- Two gears in a robot's wrist drive run on ball bearings on fixed studs. A cover is screwed to each stud's end, and this part passes the screw's clamping force from cover to bearing.
- Datum: the top face of the upper bearing.
- Stud: Ø24.99, ends 8.5 mm above the datum.
- Cover: its flat inner face must stand 9 mm above the datum. It is 4.76 mm of steel S235, and an M10 cap screw with a Ø16 head goes through its Ø11 hole.
- Bearing: bore Ø25. Past its rounded corner the inner ring's face is flat from Ø28 at the latest to at least Ø34. The outer ring turns with the gear and must not be touched.
- Clamping force: up to 50 kN, steady.
- Runs in grease, doesn't turn.
- 300 a year.

The part is a plain ring in compression that may touch only the still half of a bearing.

It is 9 long, so it stands 0.5 above the stud's end. The screw can therefore clamp cover, ring and bearing together, but not with 50 kN. Round the screw's head the cover has π × 16 × 4.76 = 239 mm² in shear, so 50 kN gives 209 MPa, and S235 yields in shear at about 136. The cover would dish and bottom on the stud. Bending sets a lower limit still, because the cover spans from the middle of the head's contact, Ø13.5, to the ring's chamfer, Ø25.9. Across a diameter 6 kN bends it with 6000 × (12.95 − 6.75) / π = 11,800 N·mm. Less the hole, the section there is 14.9 wide and 4.76 thick, a modulus of 56 mm³, so that gives 210 MPa, and S235 yields at 235. So the screw is tightened to 10 N·m, about 6 kN, with medium threadlocker, and this goes on the assembly drawing. It holds the bearing, because spur gears don't push it along the stud. Both ends are turned square, because a wedge-shaped ring would tilt the bearing's inner ring.

The bore is Ø25.1: it drops over the stud by hand and stays nearly central. The outside is Ø33, which keeps it inside the inner ring's edge, away from the turning parts.

With 0.4 chamfers each end face has about 290 mm², but the bearing's rounded corner leaves only about 200 mm² of contact, from Ø28 to Ø32.2. There even 50 kN gives 250 MPa. C45 yields at about 305 MPa when normalised, so it takes that without hardening. The ring is turned in two chuckings and blackened; grease protects it afterwards.

The model, in FreeCAD:

```python
"""Idler spacer."""

import FreeCAD as App
import Part
from FreeCAD import Vector

IDLER_BEARING = (25, 52, 15)
IDLER_GAP = 2
IDLER_WIDTH = 2 * IDLER_BEARING[2] + IDLER_GAP
GEAR_FLOOR = 204
COVER_Y = 250
IDLER_BOSS = GEAR_FLOOR + 3

STUD_COLLAR, STUD_TOP = 2, COVER_Y - IDLER_BOSS
SPACER_LENGTH = STUD_TOP - STUD_COLLAR - IDLER_WIDTH  # the cover spans a gap over the stud's end, so its screw gets only 10 N m

outside = Part.makeCylinder(33 / 2, SPACER_LENGTH)
inside = Part.makeCylinder((IDLER_BEARING[0] + 0.1) / 2, SPACER_LENGTH)
piece = outside.cut(inside)

# both rims of the outside and both mouths of the bore
rims = [e for e in piece.Edges if isinstance(e.Curve, Part.Circle)]
result = piece.makeChamfer(0.4, rims)
Part.show(result)
```
